An operator's button box stands on a shelf beside a welding station. A bracket has to carry the shelf from a post and hide the box's cable. 200 a year.

- Datum: the post's middle. The post is 40 mm square, and the bracket is welded against its side, where an 18 mm cable hole lies on the post's centre line, 15 mm below the shelf.
- The shelf is 8 mm steel plate, welded on top, and reaches from 108 to 184 mm out. It has a slot of 14 by 56 mm, centred 146 mm out, lengthwise with the bracket.
- The box's 4 mm cable has an angled plug. A fitter draws the plug out through the slot, screws it on, and lowers it back in with its cable pointing to the post.
- Someone may lean on the shelf with 300 N, up to 155 mm to one side.

A hollow section carries the shelf and hides the cable at once, so I take 30 by 30 by 3 mm box section, sawn to 196 mm. It starts flush with the post's far face and ends 176 mm out, under the shelf.

A closed tube also suits the sideways load: 300 N × 155 mm = 47 N m of twist makes only 11 MPa of shear between post and shelf. With the load at the shelf's outer edge, bending at the post's edge is 300 N × 164 mm = 49 N m, or 20 MPa.

An 18 mm hole in the side meets the one in the post. On top, a 14 by 56 mm slot lets the plug down. It is centred 138 mm out, 8 mm nearer the post than the shelf's slot, because the cable leaves that way. The slot opens the tube there, and the shelf welded over that place has a slot too, which leaves 48 mm open. In that length the tube alone would see 3 × 47 N m / (88 mm × (3 mm)²) = 178 MPa of shear, and mild steel S235 yields at 136. So the shelf has to carry part of the twist past the gap, and its weld must run along both sides of the tube. If the 10 mm strips at the two ends of the shelf's slot share all of the twist, they bend at 47 N m / (2 × 10 mm × (8 mm)² / 6) = 220 MPa, which is under the yield point of 235 but leaves little to spare. The outer strip meets the tube beyond the gap, so its half of the twist comes back through the slotted tube, at 178 MPa / 2 = 89 MPa of shear. Slot and hole go through one wall only.

The part in build123d (millimetres):

```python
"""Right shelf arm. It lies along z from its end at the post's far face, so the post's middle is at z = 20; the post is on the +x side, and +y is up."""

import math
from collections import namedtuple
from build123d import *

STOCK = 3  # machining allowance on castings
LEAD = 0.5  # lead-in chamfer
PITCH = {3: 0.5, 4: 0.7, 5: 0.8, 6: 1, 8: 1.25, 10: 1.5, 12: 1.75, 16: 2}
BAR = (30, 30, 3, 5)
SHELF_ARM = (-20, 176)
BUTTON_BOX_AT = (176, 146)
LEAD_HOLE = 18  # between shelf arm and post
PLUG_SLOT = (14, 56, 6.5)
ARM_SLOT_SHIFT = 8


def point(axis, level, u=0, v=0):
    return Vector({"X": (level, u, v), "Y": (u, level, v), "Z": (u, v, level)}[axis[-1]])


def sign(way):
    return -1 if way[0] == "-" else 1


def toward(way):
    return point(way, sign(way))


def seat(way, level, at=(0, 0), turn=0):
    """The place of a part whose own z points that way; its own x lies along u, turned toward v."""
    return Location(Plane(point(way, level, *at), x_dir=point(way, 0, *polar(1, turn)), z_dir=toward(way)))


def polar(radius, angle, about=(0, 0)):
    return about[0] + radius * math.cos(math.radians(angle)), about[1] + radius * math.sin(math.radians(angle))


def both(value):
    return -value, value


def outline(corners):
    turning = sum(a[0] * b[1] - a[1] * b[0] for a, b in zip(corners, corners[1:] + corners[:1]))
    with BuildSketch() as sketch:
        Polygon(*[c[:2] for c in corners[::1 if turning > 0 else -1]], align=None)
        for u, v, radius in (c for c in corners if len(c) > 2 and c[2]):
            fillet(sketch.vertices().sort_by_distance((u, v, 0))[0], radius)
    return sketch.sketch


def oblong(us, vs, radius=0):
    return outline([(us[0], vs[0], radius), (us[1], vs[0], radius), (us[1], vs[1], radius), (us[0], vs[1], radius)])


def slab(axis, start, end, sketch, draft=0, edge=0, mode=Mode.ADD):
    """Extrudes a sketch along an axis, with draft, and rounds the far edge."""
    way = point(axis, end - start)
    plane = {"X": Plane.YZ.offset(start), "Y": Plane.XZ.offset(-start), "Z": Plane.XY.offset(start)}[axis]
    solids = []
    for face in (plane * sketch).faces():
        face = face if face.normal_at().dot(way) > 0 else -face
        solid = Solid.extrude(face, way)
        if draft:
            sides = [f for f in solid.faces() if abs(f.normal_at().dot(way.normalized())) < 0.01]
            solid = solid.draft(sides, Plane(plane.origin, z_dir=way), draft)
        if edge:
            solid = solid.fillet(edge, solid.faces().sort_by(Axis((0, 0, 0), way))[-1].edges())
        solids.append(solid)
    add(solids, mode=mode)


Cut = namedtuple("Cut", "kind way level spots size depth through", defaults=((), 0, 0, False))


def drilled(way, level, spots, diameter, depth, through=True):
    return [Cut("drill", way, level, spots, diameter, depth, through)]


def milled(way, level, spots, size, depth):
    """A pocket: size is a diameter, or (along u, along v, corner radius)."""
    return [Cut("mill", way, level, spots, size, depth)]


def cut_solids(cut):
    """What a feature takes away."""
    kind, way, level, spots, size, depth, through = cut
    with BuildPart() as part:
        if kind == "face":
            slab(way[1], level, level + sign(way) * 10 * STOCK, oblong(both(3000), both(3000)))
        elif isinstance(size, tuple):
            for u, v in spots:
                slab(way[1], level, level - sign(way) * depth, oblong((u - size[0] / 2, u + size[0] / 2), (v - size[1] / 2, v + size[1] / 2), size[2]))
        else:
            r = size / 2
            mouth = [(r + LEAD, 0), (r, -LEAD)] if kind in ("bore", "ream") else [(r, 0)]
            core, more = (r - PITCH[size] / 2, 2 * PITCH[size]) if kind == "tap" else (r - 0.1, 1)
            floor = [(0, -depth - r * math.tan(math.radians(31)) * (kind == "drill" and not through))]
            if kind in ("tap", "ream") and not through:
                floor = [(core, -depth), (core, -depth - more), (0, -depth - more - core * math.tan(math.radians(20)))]
            hole = Solid.revolve((Plane.XZ * outline([(0, 0), *mouth, (r, -depth), *floor])).face(), 360, Axis.Z)
            return [seat(way, level, spot) * hole for spot in spots]
    return part.solids()


def machine(cuts):
    for cut in cuts:
        add(cut_solids(cut), mode=Mode.SUBTRACT)


def tube(section, length, mitres=(0, 0), cuts=()):
    """Box section (wide, high, wall, corner) or bar (wide, high) along z from 0; a mitre moves its end along z by tan x the x coordinate."""
    wide, high, *hollow = section
    lean = [wide * math.tan(math.radians(m)) for m in mitres]
    with BuildPart() as part:
        with BuildSketch(Plane.XY.offset(-wide)):
            Rectangle(wide, high)
            if hollow:
                wall, corner = hollow
                fillet(vertices(), corner)
                RectangleRounded(wide - 2 * wall, high - 2 * wall, corner - wall, mode=Mode.SUBTRACT)
        extrude(amount=length + 2 * wide)
        slab("Y", -high, high, outline([(-wide * 0.6, -0.6 * lean[0]), (wide * 0.6, 0.6 * lean[0]), (wide * 0.6, length + 0.6 * lean[1]), (-wide * 0.6, length - 0.6 * lean[1])]), mode=Mode.INTERSECT)
        machine(cuts)
    return part.part


Length = namedtuple("Length", "section long mitres cuts", defaults=((0, 0), ()))
HALF_BAR = BAR[0] / 2


def shelf_arm(side):
    """The lead comes down from the box through its top and leaves for the post through its side."""
    return Length(BAR, SHELF_ARM[1] - SHELF_ARM[0], cuts=drilled("+X", HALF_BAR, [(0, -SHELF_ARM[0])], LEAD_HOLE, BAR[2])
                  + milled("+Y" if side > 0 else "-Y", side * HALF_BAR, [(0, BUTTON_BOX_AT[1] - ARM_SLOT_SHIFT - SHELF_ARM[0])], PLUG_SLOT, BAR[2] + 0.5))


result = tube(*shelf_arm(1))
```
